This gear takes the drive from a track motor to the final gear of a robot weighing about 80 kg. The final gear has 54 teeth of module 1.5, 20° pressure angle, at 54 mm centre distance. The motor shaft is 12 mm in diameter, with a 4 mm wide key whose top lies 7.5 mm from the axis. It ends 17.5 mm beyond a 16 mm shoulder, and a screw with a 16 mm washer goes into its end. Measured from that shoulder, the mating teeth run from 1 to 17 mm. Torque is 12 N m rated and 24 N m peak, in both directions, at up to 240 rpm in grease. Yearly need: 600.

The centre distance and the mating gear leave 2 x 54 / 1.5 - 54 = 18 teeth, a 27 mm pitch circle.

At 24 N m the tooth force is 24 / 0.0135 = 1,780 N. Over 16 mm of shared face that bends a tooth with about 240 MPa, and it reverses with every change of direction. I choose 16MnCr5, hobbed and case-hardened: a hard flank against wear over a tough core. The bore is ground after hardening, because heat treatment moves it.

The pinion is 18 mm long. It overlaps the mating teeth by 1 mm at each end, and stands 0.5 mm past the shaft, so the washer clamps the pinion and not the shaft's end.

The keyway is broached to 7.8 mm from the axis with 0.5 mm corner radii. About 3.6 mm of steel remains between its corners and the tooth roots.

The model, in CadQuery:

```python
"""Pinion."""

from math import acos, cos, degrees, pi, radians, sin, tan
import cadquery as cq

MODULE = 1.5
PINION_TEETH = 18
PINION_KEYWAY = (7.8, 4)
KEYWAY_R = 0.5


def polar(radius, angle):
    return radius * cos(radians(angle)), radius * sin(radians(angle))


def gear_outline(teeth, backlash=0.08, module=MODULE):
    """Involute teeth of 20 degrees, the first on +x."""
    pitch = module * teeth / 2
    base, root, tip = pitch * cos(radians(20)), pitch - 1.25 * module, pitch + module
    roll = lambda r: tan(acos(base / r)) - acos(base / r)
    half = lambda r: degrees((pi * module / 2 - backlash) / 2 / pitch + roll(pitch) - roll(r))
    middle = (base + tip) / 2
    outline = cq.Workplane("XY").moveTo(*polar(root, -half(base)))
    for k in range(teeth):
        a = 360 * k / teeth
        if k:
            outline = outline.lineTo(*polar(root, a - half(base)))
        outline = (
            outline.lineTo(*polar(base, a - half(base)))
            .threePointArc(polar(middle, a - half(middle)), polar(tip, a - half(tip)))
            .lineTo(*polar(tip, a + half(tip)))
            .threePointArc(polar(middle, a + half(middle)), polar(base, a + half(base)))
            .lineTo(*polar(root, a + half(base)))
        )
    return outline.close()


keyway = (
    cq.Workplane("XY")
    .box(*PINION_KEYWAY, 18, centered=(False, True, False))
    .edges("|Z")
    .fillet(KEYWAY_R)
)

pinion = gear_outline(PINION_TEETH).extrude(18).faces(">Z").workplane().hole(12).cut(keyway)

result = pinion
```
